A robot's body telescopes in three shells, and this is the front part of the middle one (30 a year, white, indoors). It runs in a 5 mm wide channel between the inner shell's outline (front R400, sides R300, corners R22, 195 mm wide) and the outer shell. Heights are from the table, places from the neck's axis with y to the rear. The outer shell's rim is at 95. The inner shell's lower edge rises to 202, and both overlaps must then still be 10 mm. At that height four carriage fingers, 12 mm wide, lift this shell with their tops at 151; they lie at y = -55 and 36 and reach x = ±93 and ±91. Two fixed 8 mm posts at (-82, -72) and (73, 75) guide it. Washers 12 mm across on their tops, at 113, must stop it 1.5 mm above its highest place. A tail is glued on from y = 115. It carries only itself and the tail, 0.3 kg together.

The overlaps set the height: from 95 - 10 to 202 + 10 is 127 mm. A 2 mm wall in the middle of the channel leaves 1.5 mm each side, so painted faces don't touch.

I print it in PETG, upside down on its rim. Lugs and sleeves have flat undersides and 45 degree tops, so inverted they carry themselves without support. The lugs' working faces are 66 mm above the foot, where the fingers meet them.

Each guide post runs in a sleeve of 8.5 mm bore, nearly 25 mm long. One sleeve is a slot, 1.5 mm longer and pointing at the other, so an error in the posts' spacing can't jam the shell. Above the bore the sleeve widens in a cone to 13 mm. The washer meets the cone where it is 12 mm wide, 26.5 mm above the foot, and that is the upper stop.

At the rear the wall is halved over 5 mm, with a 0.1 mm gap for the glue. Filler and paint hide the seam.

The part in FreeCAD (millimetres):

```python
"""Front part of the middle tier. z = 0 is its foot, which is drawn 45 above the table, 40 below its highest place."""

import math
import FreeCAD as App
import Part
from FreeCAD import Vector

LIFT_DOWN, LIFT_UP = 60, 40  # stroke below and above the drawn height
HALF_W, WIDEST_Y, SIDE_R = 97.5, -17, 300  # bowed sides of the top tier
FRONT_Y, FRONT_R, CORNER_R = 113, 400, 22  # its bowed front
TAIL_Y = 165  # its tail
TIER_WALL, TIER_STEP = 2, 3.5  # each tier stands one step outside the one above, and none touches the next
BOTTOM_RIM = 95
MIDDLE_RIM = 172
OVERLAP = 10  # least that a tier stays inside the next
MIDDLE_Z = BOTTOM_RIM - LIFT_UP - OVERLAP
RIM_BREAK = 0.6
SEAM_Y, LAP, LAP_GAP = 115, 5, 0.1  # each tier has a glued-on tail, so that it fits the filament printer; the seam is filled and painted
MIDDLE_RISE = LIFT_UP + 1.5
GUIDE_SIDES, GUIDE_IN, GUIDE_L, GUIDE_WASHER = ((-1, -72), (1, 75)), 10, 105, (12, 4.3, 1)  # two posts guide the middle tier
SLEEVE_W, SLEEVE_BORE, SLEEVE_MOUTH, SLEEVE_SLOT = 17, 8.5, 13, 1.5  # its sleeves on them; the second is a slot that points to the first
LUG_YS, LUG_W, LUG_IN, LUG_T = (-55, 36), 14, 7, 2  # lugs by which the carriage lifts the middle tier
FOOT_H = 5
PLATE_T = 3
BASE_Z = FOOT_H + PLATE_T
BUFFER_T = 3
BUSH_L = 45
BUSH_T = 5
BUSH_TOP = BASE_Z + BUFFER_T + LIFT_DOWN + BUSH_L
CARRIAGE_T = 4
CARRIAGE_Z = BUSH_TOP - BUSH_T - CARRIAGE_T
CARRIAGE_TOP = CARRIAGE_Z + CARRIAGE_T
BIG = 500


def side_x(y, grow=0):
    """Half the width of the plan at y."""
    return HALF_W - SIDE_R + math.sqrt((SIDE_R + grow) ** 2 - (y - WIDEST_Y) ** 2)


def flip(p):
    """The point's mirror image on the other side of the tier."""
    return Vector(-p.x, p.y, p.z)


def plan(grow, z=0):
    """The top tier's plan at height z, grown all round, with a square tail."""
    side_c = Vector(HALF_W - SIDE_R, WIDEST_Y, z)
    front_c = Vector(0, FRONT_R - FRONT_Y, z)
    # the corner's centre lies CORNER_R inside both the side and the front
    side_d, front_d = SIDE_R - CORNER_R, FRONT_R - CORNER_R
    span = front_c - side_c
    dist = span.Length
    along = (side_d ** 2 - front_d ** 2 + dist ** 2) / (2 * dist)
    across = math.sqrt(side_d ** 2 - along ** 2)
    u = span * (1 / dist)
    corner_c = side_c + u * along + Vector(u.y, -u.x, 0) * across

    to_side = (corner_c - side_c) * (1 / side_d)
    to_front = (corner_c - front_c) * (1 / front_d)
    to_corner = to_side + to_front
    to_corner.normalize()
    r = CORNER_R + grow
    front = corner_c + to_front * r
    corner = corner_c + to_corner * r
    side = corner_c + to_side * r
    widest = Vector(HALF_W + grow, WIDEST_Y, z)
    rear = Vector(side_x(TAIL_Y + grow, grow), TAIL_Y + grow, z)
    outline = [
        Part.Arc(flip(front), Vector(0, -FRONT_Y - grow, z), front),
        Part.Arc(front, corner, side),
        Part.Arc(side, widest, rear),
        Part.LineSegment(rear, flip(rear)),
        Part.Arc(flip(rear), flip(widest), flip(side)),
        Part.Arc(flip(side), flip(corner), flip(front)),
    ]
    return Part.Face(Part.Wire([c.toShape() for c in outline]))


def bracket(side, near, reach, low, top, y, width):
    """A block that runs outwards from x = near, centred on y and sloped on top."""
    far = near + side * reach
    points = [(near, low), (far, low), (far, top + reach), (near, top), (near, low)]
    wire = Part.makePolygon([Vector(x, y - width / 2, z) for x, z in points])
    return Part.Face(wire).extrude(Vector(0, width, 0))


def slot_wire(slot, d, z):
    """A slot along x, or a circle if its length is 0, centred on the z axis."""
    r, h = d / 2, slot / 2
    if not slot:
        return Part.Wire(Part.makeCircle(r, Vector(0, 0, z)))
    a, b = Vector(-h, -r, z), Vector(h, -r, z)
    c, e = Vector(h, r, z), Vector(-h, r, z)
    return Part.Wire([
        Part.LineSegment(a, b).toShape(),
        Part.Arc(b, Vector(h + r, 0, z), c).toShape(),
        Part.LineSegment(c, e).toShape(),
        Part.Arc(e, Vector(-h - r, 0, z), a).toShape(),
    ])


GUIDES = [(s * round(side_x(y, -GUIDE_IN)), y) for s, y in GUIDE_SIDES]


def middle_shell():
    height, inner, lug_z = MIDDLE_RIM - MIDDLE_Z, TIER_STEP - TIER_WALL, CARRIAGE_TOP - MIDDLE_Z
    seat = BASE_Z + GUIDE_L - MIDDLE_RISE - MIDDLE_Z  # a guide's washer meets the cone at this height
    cone = [(seat + (d - GUIDE_WASHER[0]) / 2, d) for d in (SLEEVE_BORE, SLEEVE_MOUTH)]
    aim = math.degrees(math.atan2(GUIDES[1][1] - GUIDES[0][1], GUIDES[1][0] - GUIDES[0][0]))

    room = plan(inner).extrude(Vector(0, 0, height))
    for y in LUG_YS:  # lifting lugs, sloped on top
        x, reach = side_x(y) - LUG_IN, 2 * LUG_IN
        for side in (-1, 1):
            room = room.cut(bracket(side, side * x, reach, lug_z, lug_z + LUG_T, y, LUG_W))
    for x, y in GUIDES:  # sleeves for the guide posts, sloped on top
        side, top = math.copysign(1, x), cone[1][0] + 1
        near, reach = x - side * SLEEVE_W / 2, GUIDE_IN + SLEEVE_W
        room = room.cut(bracket(side, near, reach, 0, top, y, SLEEVE_W))

    tier = plan(TIER_STEP).extrude(Vector(0, 0, height))
    rims = [e for e in tier.Edges if e.BoundBox.ZLength < 0.01]
    tier = tier.makeChamfer(RIM_BREAK, rims)
    tier = tier.cut(room)
    for (x, y), slot in zip(GUIDES, (0, SLEEVE_SLOT)):
        sections = [(0, SLEEVE_BORE), *cone, (lug_z, SLEEVE_MOUTH)]
        bore = Part.makeLoft([slot_wire(slot, d, z) for z, d in sections], True, True)
        bore.Placement = App.Placement(Vector(x, y, 0), App.Rotation(Vector(0, 0, 1), aim))
        tier = tier.cut(bore)
    return tier


whole = middle_shell()

# the tail is cut off, and the inner half of the wall stays as a lap
tail = Part.makeBox(BIG, BIG, BIG, Vector(-BIG / 2, SEAM_Y + LAP, -1))
shoulder = Part.makeBox(BIG, LAP, BIG, Vector(-BIG / 2, SEAM_Y, -1))
lap_plan = plan(TIER_STEP - TIER_WALL / 2 - LAP_GAP / 2, -1)
shoulder = shoulder.cut(lap_plan.extrude(Vector(0, 0, BIG)))

result = whole.cut(tail).cut(shoulder)
Part.show(result)
```
